Each corner wheel of a toy robot needs an axle that carries the wheel and its drive gear. Distances run along it from the middle of the gear's teeth, outboard positive.
- Inner bearing: eyelet, 2.1 mm hole, -9.6 to -5.3 mm.
- Gear: acetal, bore 2.97 mm from -2.0 to 1.1 mm and 2.1 mm from -3.0 to -5.1 mm. It is pressed on from the inner end, and must stop at 1.1 mm.
- Outer bearing: 3.2 mm hole, 2.2 to 5.8 mm.
- Wheel: its hub starts at 22 mm, with a 3.06 mm bore to 26.5 mm, then 2.68 mm to a floor at 29.6 mm. It is pushed on by hand.
- Floor load: 11 N upward at 43.4 mm. The wheel may be pulled outward with 20 N; torque is 75 mN m.
- Dry rooms; 120,000 a year.

The bores call for a 3 mm shaft with a 2 mm inner end and a 2.7 mm outer stub, 39.6 mm long over all. The thin end is the weak section. The wheel's 11 N, 37.6 mm outside the bearing, puts 27 N on the eyelet's far end, 15.4 mm away. At 6.8 mm that is 183 N mm, or about 230 MPa. So it must be steel, and reducing the wire cold also hardens it there.

A collar, 4.6 mm across and 0.9 mm wide, starts at 1.1 mm. It stops the gear as it is pressed on, and takes a pull on the wheel to the outer bearing with 0.2 mm of play. Heading forms it from the same wire; turning would waste more than half the bar.

The seat under the gear and the stub are knurled to carry the torque. The stub is smaller than the bearing's hole, so its knurl passes without scraping. Zinc plating keeps off rust.

CAD program (CadQuery, mm):

```python
"""Axle."""

import cadquery as cq

LEAD_IN = 0.3
FLOAT = 0.2  # at each end of a gear
AXLE_D, AXLE_LENGTH = 3, 39.6
PIVOT_D, PIVOT_LENGTH, STEP_LENGTH = 2, 7.2, 1
COLLAR_D, COLLAR = 4.6, 0.9  # the gear is pressed up to it, and it takes a pull on the wheel
STUB_D = 2.7
STUB_LENGTH = 2.8
EYELET_FLANGE = 0.3
OUTER_HANGER_Z = 2.2
INNER_HANGER_Z = -5.6
INNER_HANGER_T = 2
INNER_HANGER_BOSS = 2.4
END_TIP_Z = INNER_HANGER_Z - INNER_HANGER_T - INNER_HANGER_BOSS


def turned(*profile):
    """A solid of revolution about z, from (radius, z) corners."""
    return cq.Workplane("XZ").polyline(profile).close().revolve(360, (0, 0), (0, 1))


ORANGE_HUB = (INNER_HANGER_Z + EYELET_FLANGE + FLOAT, OUTER_HANGER_Z - FLOAT - COLLAR)
SHOULDER = PIVOT_LENGTH + STEP_LENGTH
END_SEAT = (SHOULDER, ORANGE_HUB[1] - END_TIP_Z)  # knurled, from the axle's shoulder up to its collar


def axle_profile(collar=None, length=AXLE_LENGTH):
    """From the inner pivot at z = 0 to the wheel's stub, with a collar from z = collar."""
    r, stub = AXLE_D / 2, length - STUB_LENGTH
    pivot = [(0, 0), (PIVOT_D / 2 - 0.2, 0), (PIVOT_D / 2, 0.2), (PIVOT_D / 2, PIVOT_LENGTH), (r, SHOULDER)]
    ring = [(r, collar), (COLLAR_D / 2, collar), (COLLAR_D / 2, collar + COLLAR), (r, collar + COLLAR)] if collar else []
    return [*pivot, *ring, (r, stub - LEAD_IN), (STUB_D / 2, stub), (STUB_D / 2, length - LEAD_IN), (STUB_D / 2 - LEAD_IN, length), (0, length)]


def make_axle():
    """The front and rear axles: knurled under the gear and on the stub. z = 0 is the inner tip, at -10 mm in the brief."""
    return turned(*axle_profile(END_SEAT[1]))


result = make_axle()
```
